- Connection panel on top of a robot's outer arm, seen through a window in the cover. The cover must lift off while the panel stays.
- Datum: the elbow axis; x runs toward the tool.
- Carries: a conduit elbow on the axis (M32, 53 mm flange, pulled by the conduit), a 22 mm lamp, a 12 mm push button, three M12 air unions, a 25-pole D-sub (cut-out 42.5 x 11.4 mm, screws 47 mm apart) and an M4 earth point below.
- Supports: M4 nuts at x −16 and 88, 26 mm to each side, on one level.
- Cover: its inner face lies 5.5 mm above the supports and falls by 18° from x 103. Window: x −30 to 155, 65 mm wide. A seal 5 mm wide, squeezed to 3.5 mm, runs around it.
- 1,000 a year.

The supports and the squeezed seal leave 5.5 − 3.5 = 2 mm, so the panel is 2 mm sheet. DC01 steel carries the conduit's pull; it is laser cut, bent once and powder coated.

The single bend follows the roof: 138 mm lies level and 62 mm slopes at 18°. The width is 76 mm, so the rim reaches 5 to 6 mm under the cover all round and gives the seal its land. Corners are 12 mm.

The conduit elbow sits on the axis, where the arm's turn only twists it. Lamp and button follow at x 45 and the unions in a row at x 72. The D-sub goes on the slope, facing the tool.

The four screw holes are 5 mm for M4, which lets the panel shift by (5 − 4) / 2 = 0.5 mm to match its supports. The screws are stainless cap screws with 7 mm heads. The two rear ones sit √(16² + 26²) = 30.53 mm from the elbow axis, so their heads clear the conduit elbow's flange by 30.53 − 26.5 − 3.5 = 0.53 mm, enough for that shift; 7.6 mm button heads would leave only 0.2 mm. The elbow has 0.2 mm of play in its own hole, so it is pushed toward the tool while its nut is tightened. The screw heads are 4 mm high but lie 32.5 − 26 − 3.5 = 3 mm inside the window's edge, so the cover lifts off past them. The earth stud is pressed in from above, so its lug sits below, out of sight. The powder coat is masked off its thread and off a 12 mm circle round it below, so that the lug meets bare steel.

The part in FreeCAD (millimetres):

```python
"""User panel. x and y start at the elbow axis, heights at the robot's mounting face, 430.8 mm below the supports' tops."""

import math
import FreeCAD as App
import Part
from FreeCAD import Vector

CLEAR = {3: 3.4, 4: 4.5, 5: 5.5, 6: 6.6, 8: 9}
SHEET = 2  # the panel's thickness


def both_sides(*points):
    return [(x, side * y) for x, y in points for side in (-1, 1)]


FITTING_THREAD = 32
UNION_THREAD = 12
DSUB_CUTOUT = (42.5, 11.4)
DSUB_SCREWS = 47
COVER_WALL = 2.7
ROOF_Z = 439
RIDGE_X = 103
ROOF_SLOPE = 18
PANEL_REAR_X = -36
PANEL_HALF = 38
PANEL_SLOPE = 62
PANEL_CORNER = 12
PANEL_SEAL = 3.5
PANEL_DEPTH = COVER_WALL + PANEL_SEAL  # the panel lies under the roof, so the cover lifts off over it
PANEL_Z = ROOF_Z - PANEL_DEPTH
LAMP_AT, LAMP_THREAD, BUTTON_AT, BUTTON_THREAD, TOP_UNIONS_AT, DSUB_DOWN = (45, -9), 22, (45, 19), 12, [(72, y) for y in (-19, 0, 19)], 20
BRACKET_X = 36
PANEL_SCREWS_AT = both_sides((BRACKET_X - 52, 26), (BRACKET_X + 52, 26))
PANEL_EARTH_AT = (91, 6)


def tan(angle):
    return math.tan(math.radians(angle))


def rod(d, z0, z1, at=(0, 0)):
    return Part.makeCylinder(d / 2, abs(z1 - z0), Vector(at[0], at[1], min(z0, z1)))


def dsub_cutter(at, turn):
    length, width = DSUB_CUTOUT
    low, height = -2 * SHEET, 3 * SHEET
    window = Part.makeBox(length, width, height, Vector(-length / 2, -width / 2, low))
    window = window.makeFillet(2, [e for e in window.Edges if e.BoundBox.ZLength > height / 2])
    x, r = DSUB_SCREWS / 2, 3.2 / 2
    outline = Part.Wire([
        Part.LineSegment(Vector(-x, -r, low), Vector(x, -r, low)).toShape(),
        Part.Arc(Vector(x, -r, low), Vector(x + r, 0, low), Vector(x, r, low)).toShape(),
        Part.LineSegment(Vector(x, r, low), Vector(-x, r, low)).toShape(),
        Part.Arc(Vector(-x, r, low), Vector(-x - r, 0, low), Vector(-x, -r, low)).toShape(),
    ])
    slot = Part.Face(outline).extrude(Vector(0, 0, height))
    place = App.Placement(Vector(at[0], at[1], 0), App.Rotation(Vector(0, 0, 1), turn))
    return window.fuse(slot).removeSplitter().transformed((SLOPE * place).toMatrix())


PANEL_RIDGE_X = RIDGE_X - PANEL_DEPTH * tan(ROOF_SLOPE / 2)


def bent_strip(start, ridge, end, width, thickness=SHEET):
    """Sheet along a centre line, with an inside radius of one thickness."""
    a, b = (ridge - start).normalize(), (end - ridge).normalize()
    up_a, up_b = Vector(-a.z, 0, a.x), Vector(-b.z, 0, b.x)
    up_ridge = (up_a + up_b).normalize()
    centre = ridge - up_ridge * (1.5 * thickness / up_ridge.dot(up_a))
    inner = [centre + up * thickness for up in (up_a, up_ridge, up_b)]
    outer = [centre + up * (2 * thickness) for up in (up_a, up_ridge, up_b)]
    half = thickness / 2
    start_top, start_bottom = start + up_a * half, start - up_a * half
    end_top, end_bottom = end + up_b * half, end - up_b * half
    section = Part.Wire([
        Part.LineSegment(start_top, outer[0]).toShape(),
        Part.Arc(*outer).toShape(),
        Part.LineSegment(outer[2], end_top).toShape(),
        Part.LineSegment(end_top, end_bottom).toShape(),
        Part.LineSegment(end_bottom, inner[2]).toShape(),
        Part.Arc(inner[2], inner[1], inner[0]).toShape(),
        Part.LineSegment(inner[0], start_bottom).toShape(),
        Part.LineSegment(start_bottom, start_top).toShape(),
    ])
    section.translate(Vector(0, -width / 2, 0))
    return Part.Face(section).extrude(Vector(0, width, 0))


SLOPE = App.Placement(Vector(PANEL_RIDGE_X, 0, PANEL_Z), App.Rotation(Vector(0, 1, 0), ROOF_SLOPE))  # on the panel's slope, at its ridge
PANEL_HOLES = [([(0, 0)], FITTING_THREAD + 0.4), ([LAMP_AT], LAMP_THREAD + 0.4), ([BUTTON_AT], BUTTON_THREAD + 0.4), (TOP_UNIONS_AT, UNION_THREAD + 0.4), (PANEL_SCREWS_AT, CLEAR[4] + 0.5)]  # the rear screws' cap heads have room for this play beside the conduit elbow
PANEL_STUD_HOLE = ([PANEL_EARTH_AT], 4)

ridge = Vector(PANEL_RIDGE_X - SHEET / 2 * tan(ROOF_SLOPE / 2), 0, PANEL_Z - SHEET / 2)
end = SLOPE.multVec(Vector(PANEL_SLOPE, 0, -SHEET / 2))
panel = bent_strip(Vector(PANEL_REAR_X, 0, ridge.z), ridge, end, 2 * PANEL_HALF)
panel = panel.makeFillet(PANEL_CORNER, [e for e in panel.Edges if abs(e.Length - SHEET) < 0.01 and abs(e.CenterOfMass.x - PANEL_RIDGE_X) > 10])
for places, d in PANEL_HOLES + [PANEL_STUD_HOLE]:
    for at in places:
        panel = panel.cut(rod(d, PANEL_Z - SHEET, PANEL_Z, at))
panel = panel.cut(dsub_cutter((DSUB_DOWN, 0), 90))

result = panel
Part.show(result)
```
